- Joins a gripper's frame to the flange under a robot's wrist and keeps them 120 mm apart. One per tool, 20 a year.
- Datum: centre of the frame's top face, z up, mm.
- Below: frame 8 thick, with eight clearance holes for M10 × 25 screws from underneath, on a 122 circle from 22.5°. 8 mm dowels stand up 8 at 45° and 225° on that circle. This joint is opened for service.
- Above: flange underside at z 120, with a register 90.1 across and 3 deep. Eight M8 screws come down on a 70 circle from 22.5°; one 6 mm dowel at 0°.
- Hoses pass 80 from the axis near the frame.
- Load: about 185 kg hanging, 170 N m of bending.
- Damp indoor air.

The bending is small for any column that has room for the screws, so the joints set the sizes. I turn it from 6061 bar in two chuckings, then drill, tap and ream from each end, and anodise it.

The tube is 90 mm outside and 50 mm inside. That leaves 6 mm of wall on either side of the M8 threads, and 4 mm outside the one behind the flat. Bending stress is 170,000 / 64,750 mm³ = 2.6 MPa.

The foot is 146 mm across, inside the hoses, and 18 mm thick. The M10 screws reach 17 mm into it. A 4 mm fillet joins foot and tube.

The upper end stands 3 mm into the flange's register, which centres it. In the foot one dowel fits a round hole and the other a short radial slot, so the frame drops on without jamming. A shallow flat is milled near the top.

CAD program (build123d, mm):

```python
"""Column."""

from math import cos, hypot, radians, sin
from build123d import *

PITCH = {3: 0.5, 4: 0.7, 5: 0.8, 6: 1, 8: 1.25, 10: 1.5}
SMALL_DOWEL = 6
LARGE_DOWEL = 8
SLIP, PRESS = 0.05, 0.02  # a dowel's play in the piece that lifts off, and its grip in the other
BREAK = 0.5  # chamfer on machined edges
REAM_STOCK = 0.2  # a reamed hole is drilled so much smaller
TAP_ROOM = 3  # pitches by which a blind hole is deeper than its thread
COLUMN_D, COLUMN_H, COLUMN_BORE, COLUMN_FILLET = 90, 120, 50, 4
FOOT_D, FOOT_T, FOOT_PCD = 146, 18, 122
FOOT_PIN_ANGLE, FOOT_SLOT, FOOT_SLOT_DEPTH = 45, 1, 10  # the second dowel stands in a short radial slot
NECK_PCD, NECK_THREAD, NECK_PIN = 70, 18, 8
FLAT_ANGLE, FLAT_DEPTH, FLAT_H = 240, 2, 27
RECESS = 3
UP, DOWN = (Align.CENTER, Align.CENTER, Align.MIN), (Align.CENTER, Align.CENTER, Align.MAX)
CUT = Mode.SUBTRACT


def polar(radius, angle):
    return radius * cos(radians(angle)), radius * sin(radians(angle))


def circle_of(diameter, count, start=0):
    return [polar(diameter / 2, start + 360 * k / count) for k in range(count)]


def aim(origin, direction):
    """A place whose z points along the direction."""
    return Plane(origin=origin, z_dir=direction).location


def rod(d, start, end, mode=Mode.ADD):
    """A round boss or hole from one point to another."""
    span = Vector(end) - Vector(start)
    with Locations(aim(start, span)):
        Cylinder(d / 2, span.length, align=UP, mode=mode)


def tapped(d, depth, at, direction):
    """A blind thread, and the core hole that runs on under it."""
    rod(d, at, Vector(at) + Vector(direction) * depth, CUT)
    rod(round(d - PITCH[d] + 0.01, 1), at, Vector(at) + Vector(direction) * (depth + TAP_ROOM * PITCH[d]), CUT)


def outline(corners, plane=Plane.XY):
    """A closed outline; a corner with a third number is rounded to that radius."""
    with BuildSketch(plane, mode=Mode.PRIVATE) as section:
        with BuildLine():
            Polyline(*[corner[:2] for corner in corners], close=True)
        make_face()
        for x, y, radius in (corner for corner in corners if len(corner) == 3):
            fillet(section.vertices().sort_by_distance((x, y, 0))[0], radius)
    return section.sketch


FOOT_SCREWS, FOOT_DOWELS = circle_of(FOOT_PCD, 8, 22.5), circle_of(FOOT_PCD, 2, FOOT_PIN_ANGLE)
NECK_SCREWS, NECK_DOWEL = circle_of(NECK_PCD, 8, 22.5), polar(NECK_PCD / 2, 0)
COLUMN_TOP = COLUMN_H + RECESS


def chamfered(corners, size=BREAK):
    """Breaks the corners of a square-stepped profile that are marked True."""
    result = []
    for k, (r, z, *broken) in enumerate(corners):
        for near in (corners[k - 1], corners[(k + 1) % len(corners)]) if broken == [True] else ():
            length = hypot(near[0] - r, near[1] - z)
            result.append((r + size * (near[0] - r) / length, z + size * (near[1] - z) / length))
        if broken != [True]:
            result.append((r, z, *broken))
    return result


COLUMN_PROFILE = chamfered([
    (COLUMN_BORE / 2, 0), (FOOT_D / 2, 0, True), (FOOT_D / 2, FOOT_T, True), (COLUMN_D / 2, FOOT_T, COLUMN_FILLET),
    (COLUMN_D / 2, COLUMN_TOP, True), (COLUMN_BORE / 2, COLUMN_TOP),
])

with BuildPart() as column:
    revolve(outline(COLUMN_PROFILE, Plane.XZ), Axis.Z)
    with Locations(*FOOT_SCREWS):
        Hole(10 / 2)
    with Locations(FOOT_DOWELS[0]):
        Hole((LARGE_DOWEL + SLIP) / 2)
    with Locations(FOOT_DOWELS[1]):
        Hole((LARGE_DOWEL - REAM_STOCK) / 2)
    with BuildSketch():
        with Locations(FOOT_DOWELS[1]):
            SlotCenterToCenter(FOOT_SLOT, LARGE_DOWEL + SLIP, rotation=FOOT_PIN_ANGLE)
    extrude(amount=FOOT_SLOT_DEPTH, mode=CUT)
    for at in NECK_SCREWS:
        tapped(8, NECK_THREAD, (*at, COLUMN_TOP), (0, 0, -1))
    with Locations((0, 0, COLUMN_TOP)):
        with Locations(NECK_DOWEL):
            Cylinder((SMALL_DOWEL - PRESS) / 2, NECK_PIN, align=DOWN, mode=CUT)
            Cylinder((SMALL_DOWEL - REAM_STOCK) / 2, NECK_PIN + 1, align=DOWN, mode=CUT)
        with PolarLocations(COLUMN_D / 2, 1, FLAT_ANGLE):
            Box(2 * FLAT_DEPTH, COLUMN_D, FLAT_H, align=DOWN, mode=CUT)

result = column.part
```
